- Three insulated phase wires, each 1.4 mm thick, pass side by side through a window in a motor's aluminium frame. This part keeps them off the metal edge.
- Datum: the frame's outer face, at the window's centre.
- Window: a slot with round ends, 9 x 3.6 mm; the wall is 2.5 mm thick at its middle and 3.1 mm at the slot's ends, as the bore behind it is round.
- Wires: a row up to 5.3 mm wide, laid through by hand. Inside the frame the outer two spread by about 30° on the way to their terminals.
- Outside, a lid's rib comes down to 0.9 mm above the face. Other ribs stand 5 mm from the centre along the slot, and a wall 2.3 mm from it across the slot.
- The frame gets hot, near 100 °C, and the wires carry the 200 V class.
- 30,000 a year.

A soft liner is safer here than a rounded metal edge, since it also parts the wire from earthed aluminium. At this frame temperature I choose FKM, compression-moulded.

The sleeve is 0.1 mm larger than the window in both directions, so it stays put while the wires are threaded. It is 2.5 mm deep, to match the wall at its middle, and its inner end has a 0.2 mm chamfer to start it. At the slot's ends the wall is thicker, and 0.6 mm of metal stays bare behind the sleeve. That edge stands 0.85 mm back from the rubber's bore, so a wire would have to turn by some 55° right at the sleeve's end to touch it; the outer wires spread by about 30°.

Inside, the slot measures 7.3 x 1.9 mm as moulded, and about 7.2 x 1.8 mm once the window squeezes the sleeve. The row of wires then has 1.9 mm to spare along it and 0.4 mm across, enough to thread them without dragging on the rubber. About 0.9 mm of rubber remains all round.

A rim outside overlaps the window by 0.4 mm and stops the bush from being pushed through. It is 0.9 mm thick, so the lid's rib just holds it down, and it fits between the neighbouring ribs and the wall.

CAD program (FreeCAD, mm):

```python
"""Window bush. Lines the frame's window, so that the phase cores touch no metal edge; its rim lies outside"""

import FreeCAD as App
import Part
from FreeCAD import Vector

WINDOW_L = 9
WINDOW_W = 3.6
BUSH_WALL = 0.85
BUSH_L = 2.5
BUSH_SQUEEZE = 0.1
BUSH_RIM = 0.4
BUSH_RIM_T = 0.9


def slot(length, width, z, height):
    """Upright slot, its length along y"""
    r = width / 2
    y = length / 2 - r
    wire = Part.Wire([
        Part.Arc(Vector(r, y, z), Vector(0, y + r, z), Vector(-r, y, z)).toShape(),
        Part.LineSegment(Vector(-r, y, z), Vector(-r, -y, z)).toShape(),
        Part.Arc(Vector(-r, -y, z), Vector(0, -y - r, z), Vector(r, -y, z)).toShape(),
        Part.LineSegment(Vector(r, -y, z), Vector(r, y, z)).toShape(),
    ])
    return Part.Face(wire).extrude(Vector(0, 0, height))


body = slot(WINDOW_L + BUSH_SQUEEZE, WINDOW_W + BUSH_SQUEEZE, -BUSH_L, BUSH_L)
body = body.makeChamfer(0.2, [e for e in body.Edges if abs(e.CenterOfMass.z + BUSH_L) < 1e-4])
rim = slot(WINDOW_L + 2 * BUSH_RIM, WINDOW_W + 2 * BUSH_RIM, 0, BUSH_RIM_T)
opening = slot(WINDOW_L - 2 * BUSH_WALL, WINDOW_W - 2 * BUSH_WALL, -BUSH_L - 1, BUSH_L + BUSH_RIM_T + 2)

result = body.fuse(rim).cut(opening).removeSplitter()
Part.show(result)
```
